Where six leads leave a stepper motor, we need something that seals the opening and takes a pull of 25 N on the bundle before the solder joints feel it.

Measure z backward from the stator's rear face and y outward from the motor's axis. The opening is a notch in the aluminium rear cap, 11.4 mm wide at z = 0 and 7.7 high, its sides leaning in 3.5 degrees, with 0.8 mm corner radii. The stator closes it at z = 0. The wall runs from about y = 19 to 21. Inside, a plastic rim reaches z = 4.8. A circuit board lies on it up to z = 5.6, with its edge at y = 17.2 across the notch's width and at y = 18.7 to each side of that. The cap's floor is at z = 8; an insulating film on it reaches down to z = 7.75 and out to y = 17.75.

The leads are 1.3 mm across, 1.5 mm apart, centred at z = 6.25. They are threaded first; the cap then slides on along z. Outside there is room to y = 23. It gets warm, about 95 °C. 200,000 a year.

Rubber can seal and grip at once, and EPDM stands the heat. It is pressed in a mould, with six pins on a slide for the leads.

In the wall, the body is 0.2 mm larger than the notch at its top and sides, so the closing cap squeezes it against wall and stator. Each lead has its own round way, 1.0 mm across for a 1.3 mm lead and 4.6 mm long. It therefore grips all round, which one shared slot would not do. The squeeze adds to that grip; the 25 N is still to be tested. Funnels 0.2 mm deep open the outer ends.

A collar outside, 12.8 mm wide and 1 mm thick, and a lip inside, 0.9 mm thick, are both wider than the notch and hold the bush on the wall. Above z = 5 the body runs inward over the plastic rim to y = 17.4, just short of the board. The collar ends at y = 22, within the room.

The model, in CadQuery:

```python
"""Lead bush. z runs backward from the stator's rear face and y outward from the motor's axis. Drawn at its free size: the cap squeezes it against the stator. A collar outside and a lip inside hold it on the wall."""

from math import radians, tan
import cadquery as cq

FRAME = 42  # NEMA 17 flange
CHAMFER = 0.3
HOLLOW_FLAT = 19.4
HOLLOW_DEPTH = 8
NOTCH_W, NOTCH_DEPTH = 11.4, 7.7  # for the lead bush
CAST_R = 0.8
STOCK = 0.4
DRAFT_IN = 3.5
RIM_H = 4.8
BOARD_T = 0.8
LEADS, LEAD_D, LEAD_PITCH = 6, 1.3, 1.5
LEAD_Z = RIM_H + BOARD_T + LEAD_D / 2
WAY_D, FUNNEL = 1, 0.2  # each lead has its own way through the bush, narrower than itself
BUSH_FROM, BUSH_SQUEEZE, BUSH_PLAY = 17.4, 0.2, 0.2  # its inner end; how much larger than the notch it is all round; room to board and rim
COLLAR_W, COLLAR_H, COLLAR_FROM = 12.8, 1, 3.8
LIP_T = 0.9
LEAD_XS = [(k - (LEADS - 1) / 2) * LEAD_PITCH for k in range(LEADS)]


def notch_outline(start, grown=0):
    """The lead notch, seen from outside; the bush has the same outline, grown by its squeeze."""
    slope = tan(radians(DRAFT_IN))
    wide, narrow, top = NOTCH_W / 2 + grown - start * slope, NOTCH_W / 2 + grown - NOTCH_DEPTH * slope, NOTCH_DEPTH + grown
    return (
        cq.Sketch()
        .polygon([(-wide, start), (wide, start), (narrow, top), (-narrow, top), (-wide, start)])
        .vertices(">Y")
        .fillet(CAST_R)
        .reset()
    )


def lead_ways():
    """Six round ways, each with a funnel at its outer end. They grip the leads all round and take a pull off the board."""
    mouth = FRAME / 2 + COLLAR_H
    way = (
        cq.Workplane("XY")
        .polyline([(0, BUSH_FROM), (WAY_D / 2, BUSH_FROM), (WAY_D / 2, mouth - FUNNEL), (LEAD_D / 2, mouth), (0, mouth)])
        .close()
        .revolve(360, (0, 0, 0), (0, 1, 0))
        .val()
    )
    return (
        cq.Workplane("XY", origin=(0, 0, LEAD_Z))
        .pushPoints([(x, 0) for x in LEAD_XS])
        .eachpoint(lambda loc: way.moved(loc), useLocalCoordinates=True)
    )


wall_in = HOLLOW_FLAT - (NOTCH_DEPTH + STOCK) * tan(radians(DRAFT_IN))
top, over_rim, over_board = NOTCH_DEPTH + BUSH_SQUEEZE, RIM_H + BUSH_PLAY, RIM_H + BOARD_T + BUSH_PLAY

outer_face = cq.Plane.named("XZ", origin=(0, FRAME / 2, 0))
collar = (
    cq.Workplane(outer_face)
    .center(0, (COLLAR_FROM + top) / 2)
    .placeSketch(cq.Sketch().rect(COLLAR_W, top - COLLAR_FROM).vertices().fillet(CAST_R).reset())
    .extrude(-COLLAR_H)
    .edges(">Y")
    .fillet(CHAMFER)
)
lip = cq.Workplane("XY", origin=(0, wall_in - LIP_T / 2, over_board)).box(
    COLLAR_W, LIP_T, HOLLOW_DEPTH - CAST_R - over_board, centered=(True, True, False)
)
bush = (
    cq.Workplane(outer_face)
    .placeSketch(notch_outline(0, BUSH_SQUEEZE))
    .extrude(FRAME / 2 - HOLLOW_FLAT)
    .union(cq.Workplane(outer_face).placeSketch(notch_outline(over_rim)).extrude(FRAME / 2 - BUSH_FROM))
    .union(collar)
    .union(lip)
    .cut(lead_ways())
)

result = bush
```
